This is the outer half of a gearmotor housing; it carries the driven wheel's shaft. z runs along the output axis, and the joint is at z 7.6 mm.

- Other half: 2 mm pegs, 2.5 high, at (8.8, -8.8), (-24.2, 8.8). 2.2 tapping screws at (8.8, 8.8), (-24.2, -8.8) reach z 14.8.
- Output gear: radius 9.5, collar to z 18.05, then a 7.1 journal tapering 0.6 degrees a side to z 26.3, where the wheel begins.
- Gear pin: 2 mm, at (-11.9, 0), to z 19.8. Its gear: radius 9.75, to z 18.05.
- Motor: 20.1 x 15.1 x 25 can, flats toward ±z, axis y 0, z 7.6, front at x -27.2; 6.1 end bosses, terminals at y ±6.6. It gets warm.
- Chassis: grips y ±11.8, and a 10.25 saddle at z 21.6 to 22.8.

The wheel can load the shaft with 46 N at z 36.3. 20,000 a year.

The 46 N acts well outside the housing, so the bearing should be long and reach close to the wheel. I make it a boss from the roof at z = 18.2 to z = 25.6, which leaves 0.7 mm to the wheel. It is 10.2 mm across to sit in the chassis saddle. Its bore has the journal's own taper and 0.2 mm of play on the diameter, so it draws from the mould and still bears along its length.

ABS, injection moulded and parted at the motor's axis, needs no slides. The roof stops both gears with 0.15 mm of play. A small blind boss supports the gear pin's end and keeps the pin from walking out. Over the motor, which is flatter than the gear train, the cover steps down by 3 mm. A window there lets heat out. The screw holes are cored to 1.75 mm for tapping screws, and the peg holes have lead-ins.

CAD program (CadQuery, mm):

```python
"""Gear cover."""

import math
import cadquery as cq

DRAFT, FINE_DRAFT = 1, 0.6  # degrees: on walls; on the bearing, the motor's room and the screw and peg holes
END_PLAY = 0.2
SIDES = (-1, 1)  # toward -y, toward +y
PILOT = 1.75
MODULE = 0.5
PINION_TEETH = 10
PINION_SHIFT = 0.3
WHEEL_TEETH = 37
GEAR_CENTRES = MODULE * ((WHEEL_TEETH + PINION_TEETH) / 2 + PINION_SHIFT)
PIN_D = 2
PIN_L = 20
PIN_BOSS_D = 4
MOTOR_L = 25
MOTOR_BOSS_D = 6.1
MOTOR_TAB_Y = 6.6
MOTOR_X = -27.2
MOTOR_Z = 7.6
CASE_WALL = 1.2
CASE_HALF = 11.8
CASE_ROOF = 18.2
CASE_CORNER = 3
CASE_END = MOTOR_X - MOTOR_L - 0.1 - CASE_WALL
CASE_TOP, MOTOR_COVER_TOP = CASE_ROOF + CASE_WALL, 2 * MOTOR_Z + CASE_WALL
VENT_FROM, VENT_TO, VENT_W = -48, -30.5, 16  # the window that lets the motor's heat out
CORNER_AT = CASE_HALF - CASE_CORNER
CASE_SCREWS = [(CORNER_AT, CORNER_AT), (MOTOR_X + CASE_CORNER, -CORNER_AT)]
CASE_PEGS = [(x, -y) for x, y in CASE_SCREWS]
CASE_PEG_D = 2
PIN_Z = -0.2
BEARING_D = 10.2
BEARING_END = 25.6
JOURNAL_D = 7.1
JOURNAL_PLAY = 0.2
PIN_STOP = PIN_Z + PIN_L + END_PLAY  # the end of the gear pin's blind seat, which shuts the pin in


def lean(height, draft=DRAFT):
    return abs(height) * math.tan(math.radians(draft))


def boss(d, start, end, at=((0, 0),), draft=DRAFT):
    """Round bosses or holes along z: d across at start, and narrowing toward end."""
    cone = cq.Solid.makeCone(d / 2, d / 2 - lean(end - start, draft), end - start)
    return (
        cq.Workplane("XY", origin=(0, 0, start))
        .pushPoints(list(at))
        .eachpoint(lambda loc: cone.moved(loc), useLocalCoordinates=True)
    )


def pilot(d, start, end, at=((0, 0),)):
    """A cored hole for a tapping screw, d across at half its depth."""
    return boss(d + lean(end - start, FINE_DRAFT), start, end, at, FINE_DRAFT)


def block(x0, x1, width, start, end, corner=0, bevel=0, draft=0):
    """A block or pocket along z, of that outline at start, and narrowing toward end."""
    corners = cq.Sketch().rect(x1 - x0, width).vertices()
    outline = corners.chamfer(bevel) if bevel else corners.fillet(corner)
    slope = (end - start) / math.cos(math.radians(draft))  # a tapered extrusion is measured along its walls
    return (
        cq.Workplane("XY", origin=((x0 + x1) / 2, 0, start))
        .placeSketch(outline.reset())
        .extrude(slope, taper=draft)
    )


def cut_case_rooms(case):
    """The rooms for the gears and the motor in one half of the case, with the seats in the walls between."""
    half, front = CASE_HALF - CASE_WALL, MOTOR_X + CASE_WALL
    shaft_seat = (
        cq.Workplane("YZ", origin=(CASE_END - 1, 0, MOTOR_Z))
        .circle(MOTOR_BOSS_D / 2 + 0.05)
        .extrude(front + 2 - CASE_END)
    )
    terminals = (
        cq.Workplane("XY", origin=(CASE_END + CASE_WALL / 2, 0, MOTOR_Z))
        .pushPoints([(0, side * MOTOR_TAB_Y) for side in SIDES])
        .box(2 * CASE_WALL, 2, 3.2)  # for the terminals
    )
    return (
        case
        .cut(block(front, half, 2 * half, MOTOR_Z, CASE_ROOF, bevel=6.4, draft=DRAFT))
        .cut(block(CASE_END + CASE_WALL - 0.1, MOTOR_X + 0.1, 2 * half, MOTOR_Z, 2 * MOTOR_Z, corner=0.5, draft=FINE_DRAFT))
        .cut(block(VENT_FROM, VENT_TO, VENT_W, MOTOR_Z, CASE_TOP, corner=2))
        .cut(shaft_seat)
        .cut(terminals)
    )


def cover_outside():
    step = MOTOR_X - 0.4
    over_motor = (
        cq.Workplane("XZ")
        .polyline([
            (CASE_END - 2, MOTOR_COVER_TOP),
            (step - lean(CASE_TOP - MOTOR_COVER_TOP), MOTOR_COVER_TOP),
            (step, CASE_TOP),
            (step, CASE_TOP + 1),
            (CASE_END - 2, CASE_TOP + 1),
        ])
        .close()
        .extrude(2 * CASE_HALF, both=True)
    )
    return (
        block(CASE_END, CASE_HALF, 2 * CASE_HALF, MOTOR_Z, CASE_TOP, corner=CASE_CORNER / 2, draft=DRAFT)
        .faces(">Z").edges().fillet(0.6)
        .cut(over_motor)  # lower over the motor
    )


pin_seat = (
    cq.Workplane("XY", origin=(-GEAR_CENTRES, 0, CASE_ROOF))
    .circle((PIN_D + 0.1) / 2)
    .extrude(PIN_STOP - CASE_ROOF)
)

cover = (
    cut_case_rooms(cover_outside())
    .union(boss(BEARING_D, CASE_TOP, BEARING_END, draft=FINE_DRAFT))
    .cut(boss(JOURNAL_D + JOURNAL_PLAY, CASE_ROOF, BEARING_END, draft=FINE_DRAFT))
    .cut(boss(JOURNAL_D + JOURNAL_PLAY + 0.6, CASE_ROOF, CASE_ROOF + 0.4, draft=45))
    .union(boss(PIN_BOSS_D + 0.4, CASE_TOP, PIN_STOP + 1, [(-GEAR_CENTRES, 0)]))
    .cut(pin_seat)
    .cut(boss(PIN_D + 0.7, CASE_ROOF, CASE_ROOF + 0.3, [(-GEAR_CENTRES, 0)], 45))
    .cut(pilot(PILOT, MOTOR_Z, CASE_ROOF, CASE_SCREWS))
    .cut(boss(CASE_PEG_D + 0.1, MOTOR_Z, CASE_ROOF, CASE_PEGS, FINE_DRAFT))
    .cut(boss(CASE_PEG_D + 0.6, MOTOR_Z, MOTOR_Z + 0.45, CASE_PEGS + CASE_SCREWS, 45))
)

result = cover
```
